- 200 pieces a year, one per vacuum chuck.
- The part is the holding face under a taped 200 mm wafer, some only 0.1 mm thick. It must pass air over its whole area, with no opening wider than 0.1 mm.
- It is bonded into a round steel recess, 200.3 mm in diameter, with a 0.4 mm corner radius at the floor. Epoxy is 0.15 mm thick at the wall and 0.1 mm on the floor. The recess can be up to 7 mm deep.
- The floor supports it on lands between 4 mm grooves; the widest gap is a central well of 30 mm diameter.
- Pressure on the face: up to 85 kPa.
- Bare, at 100 L/min, the drop straight through it should stay under 5 kPa.
- Its top is finished in place, flush with the steel, flat within 5 µm.
- Deionised water and silicon slurry, 10 to 40 °C.

Air must pass everywhere but no opening may exceed 0.1 mm, which suits porous alumina with 30 µm pores, 40% open. It also stands water and can be lapped.

Thickness is 5 mm. Over the 30 mm well, 85 kPa then bends it with about 0.9 MPa, against a strength of 55 MPa, and it dips about 0.4 µm (taking 70 GPa). At 3 mm the dip would be about 1.7 µm, a third of the flatness allowed. The drop straight through at 100 L/min is about 3 kPa.

The diameter is 200 mm, which leaves the 0.15 mm epoxy line. A 0.6 mm chamfer on the lower edge leads it into the recess and clears the corner radius; a square edge would all but touch it.

Firing shrinkage is not exact, so the disc is diamond ground from an oversize fired plate. It stays a plain disc, with no holes or steps to chip. The top keeps 0.3 mm of stock for finishing after bonding.

CAD program (CadQuery, mm):

```python
"""Porous disc."""

import cadquery as cq

DISC_D = 200
DISC_T = 5
DISC_CHAMFER = 0.6          # leads in and clears the recess corner


# Its open pores carry the air; drawn solid
disc = (
    cq.Workplane("XY")
    .circle(DISC_D / 2)
    .extrude(DISC_T)
    .faces("<Z")
    .edges()
    .chamfer(DISC_CHAMFER)
)

result = disc
```
